This is the base of a 32 kg robot goalkeeper on castors; 200 a year. Datum: middle of the top face, x right, y away from the shooter, mm.
- Castors below: swivels (±138, −132), (±195, 190); plates 64 square, M6 on 48 square, one side facing the middle.
- Two uprights above: webs x ±62 to ±65, y −102 to −7; flanges at both ends of each web, out to x ±125 at the foot, welded to the plate; foot tabs 30 long, 5.5 deep, at y −54.5.
- Surrounding cover, 1.5 thick, 460 × 420 outside: flats to x ±62, corners R120 through 35°, flanks R228. It is notched for the rear castors. Front lips reach y −197 at x ±19.
- M4 cover screws from above: (±74.8, ±180.1), (±189, ±68.2), (±53, −180), (±49, 192.5). M4 earth stud: (−80, 100).
- Counterweight below: M6 at (±90, 142), (±90, 182).
- Ball load: 443 N m, tipping backward, through the uprights.

The plate must carry a tipping moment of 443 N m from the uprights to castors that stand partly outside the cover. I laser cut it in one piece from 6 mm S355. The moment enters through the uprights' feet, which span 250 mm. If only that width takes it all, the stress is 6 × 443,000 / (250 × 6²) = 295 MPa, under the yield of 355 MPa. At 4 mm it would be 665 MPa, over the yield.

The outline follows the cover, 3.5 mm inside its outer face, which leaves 2 mm of clearance. Two outriggers, 72 mm wide with 4 mm root radii, carry the rear castors. A 47 mm notch at the front clears the cover's lips.

Slots locate the uprights' tabs for welding. The castors and counterweight are screwed from below into 20 M6 threads in the plate, drilled 5 mm, so none of their screw heads stands on top. Self-clinching studs would keep the top clear too. But steel clinch studs need sheet of about HB 150 or softer, and S355 has about 140 to 190, so they can't be relied on here. Screws from below, M6 × 8 for the castors and M6 × 12 for the 6 mm counterweight, each with a 1.6 mm washer, end 1.6 mm under the top face. They have hexagon heads, 4 mm high. A castor's fork turns 8 mm under its 2 mm plate, so washer and head leave it 2.4 mm; a 6 mm socket head would leave 0.4 mm. A clinched earth stud would be no surer, so the earth stud is a screw in an M4 thread, drilled 3.3 mm and kept free of paint. This M4 × 12 screw, tightened from below, stands 6 mm above the top face, enough for two 0.8 mm lugs, a 0.5 mm toothed washer and a 3.2 mm nut, 5.3 mm in all. The cover screws go into M4 threads cut directly in the 6 mm plate, also drilled 3.3 mm.

CAD program (OpenSCAD, mm):

```openscad
// Floor plate. z = 0 is its underside; the brief's datum, the top face, is at z = 6. The drum is the cover.

$fn = 96;

DRUM_W = 460;
DRUM_D = 420;  // depth
BLEND_R = 120;
BLEND_ANGLE = 35;
LAND = 2;  // flat between two rolled radii
BLEND_SIN = sin(BLEND_ANGLE);
BLEND_COS = cos(BLEND_ANGLE);
FLANK_R = (DRUM_D / 2 - BLEND_R * (1 - BLEND_COS) - LAND * BLEND_SIN) / BLEND_COS;
FLAT_X = DRUM_W / 2 - BLEND_R * BLEND_SIN - LAND * BLEND_COS - FLANK_R * (1 - BLEND_SIN);
SHELL_T = 1.5;
SLOT_DEEP = 14;
CASTOR_X = 138;
CASTOR_Y = 132;
REAR_CASTOR_X = 195;  // behind the drum, where they take the ball's blow and a foot gets at their pedals
REAR_CASTOR_Y = 190;
CASTOR_HOLES = 48;
FLOOR_T = 6;
FLOOR_INSET = 3.5;
OUTRIGGER_L = 120;
OUTRIGGER_W = 72;
OUTRIGGER_R = 12;
OUTRIGGER_ROOT_R = 4;
UPRIGHT_X = 62;
UPRIGHT_D = 95;
UPRIGHT_FRONT = -102;
UPRIGHT_Y = UPRIGHT_FRONT + UPRIGHT_D / 2;
TAB_L = 30;
TAB_PLAY = 0.5;
BALLAST_Y = 162;
BALLAST_HOLES = [180, 40];
RIB_LUG_LINE = 29;
STRIP_FOOT_X = 53;
PANEL_FOOT_X = 49;
FOOT_HOLE = 16;
STRIP_Y = SLOT_DEEP - DRUM_D / 2;
HATCH_W = 47;
FLOOR_EARTH = [-80, 100];
TAP_DRILL_4 = 3.3;  // threads are drawn as their drilled holes; S355 is too hard for clinch studs
TAP_DRILL_6 = 5;
REAR_Y = DRUM_D / 2 - SHELL_T;

function grid(width, height, at = [0, 0]) =
    [for (i = [-1, 1], j = [-1, 1]) at + [i * width / 2, j * height / 2]];

// A point of the drum's front right corner.
function on_blend(angle, inset = 0) =
    [FLAT_X + (BLEND_R - inset) * sin(angle), BLEND_R - DRUM_D / 2 - (BLEND_R - inset) * cos(angle)];

function rear_of(at) = [at.x, -at.y];

// A point of the drum's right flank, so many degrees toward the front.
function on_flank(angle, inset = 0) =
    [DRUM_W / 2 - FLANK_R + (FLANK_R - inset) * cos(angle), -(FLANK_R - inset) * sin(angle)];

RIB_LUGS = [
    on_blend(8, RIB_LUG_LINE),
    on_flank(20, RIB_LUG_LINE),
    on_flank(-20, RIB_LUG_LINE),
    rear_of(on_blend(8, RIB_LUG_LINE))
];
SHELL_SCREWS = [for (side = [-1, 1], at = RIB_LUGS) [side * at.x, at.y]];
FRONT_SWIVELS = [for (side = [-1, 1]) [side * CASTOR_X, -CASTOR_Y]];
REAR_SWIVELS = [for (side = [-1, 1]) [side * REAR_CASTOR_X, REAR_CASTOR_Y]];
BALLAST_SCREWS = grid(BALLAST_HOLES.x, BALLAST_HOLES.y, [0, BALLAST_Y]);
FOOT_SCREWS = [
    for (at = [[STRIP_FOOT_X, STRIP_Y + FOOT_HOLE], [PANEL_FOOT_X, REAR_Y - FOOT_HOLE]], side = [-1, 1])
        [side * at.x, at.y]
];

module drum_plan(inset = 0) {
    flank_end = 90 - BLEND_ANGLE;
    right = concat(
        [for (a = [0:BLEND_ANGLE]) on_blend(a, inset)],
        [for (a = [-flank_end:flank_end]) on_flank(-a, inset)],
        [for (a = [0:BLEND_ANGLE]) rear_of(on_blend(BLEND_ANGLE - a, inset))]
    );
    left = [for (i = [len(right) - 1:-1:0]) [-right[i].x, right[i].y]];
    polygon(concat(right, left));
}

// Places its children at each swivel, x pointing away from the drum's centre.
module at_castors(swivels) {
    for (at = swivels)
        translate(at)
            rotate(atan2(at.y, at.x))
                children();
}

module outrigger() {
    offset(r = OUTRIGGER_R)
        offset(delta = -OUTRIGGER_R)
            translate([OUTRIGGER_W / 2 - OUTRIGGER_L, -OUTRIGGER_W / 2])
                square([OUTRIGGER_L, OUTRIGGER_W]);
}

module holes(places, d) {
    for (at = places)
        translate(at)
            circle(d = d);
}

module outline() {
    difference() {
        // rounds the outriggers' roots
        offset(r = -OUTRIGGER_ROOT_R)
            offset(delta = OUTRIGGER_ROOT_R)
                union() {
                    drum_plan(FLOOR_INSET);
                    at_castors(REAR_SWIVELS) outrigger();
                }
        translate([-HATCH_W / 2, STRIP_Y - SLOT_DEEP])
            square([HATCH_W, SLOT_DEEP]);
        // the slots' inner sides place the uprights' tabs
        for (side = [-1, 1])
            translate([side * (UPRIGHT_X - TAB_PLAY + FLOOR_T / 2), UPRIGHT_Y])
                square([FLOOR_T, TAB_L + 0.2], center = true);
    }
}

linear_extrude(FLOOR_T)
    difference() {
        outline();
        at_castors(concat(FRONT_SWIVELS, REAR_SWIVELS))
            holes(grid(CASTOR_HOLES, CASTOR_HOLES), TAP_DRILL_6);
        holes(BALLAST_SCREWS, TAP_DRILL_6);
        holes([FLOOR_EARTH], TAP_DRILL_4);
        holes(concat(SHELL_SCREWS, FOOT_SCREWS), TAP_DRILL_4);
    }
```
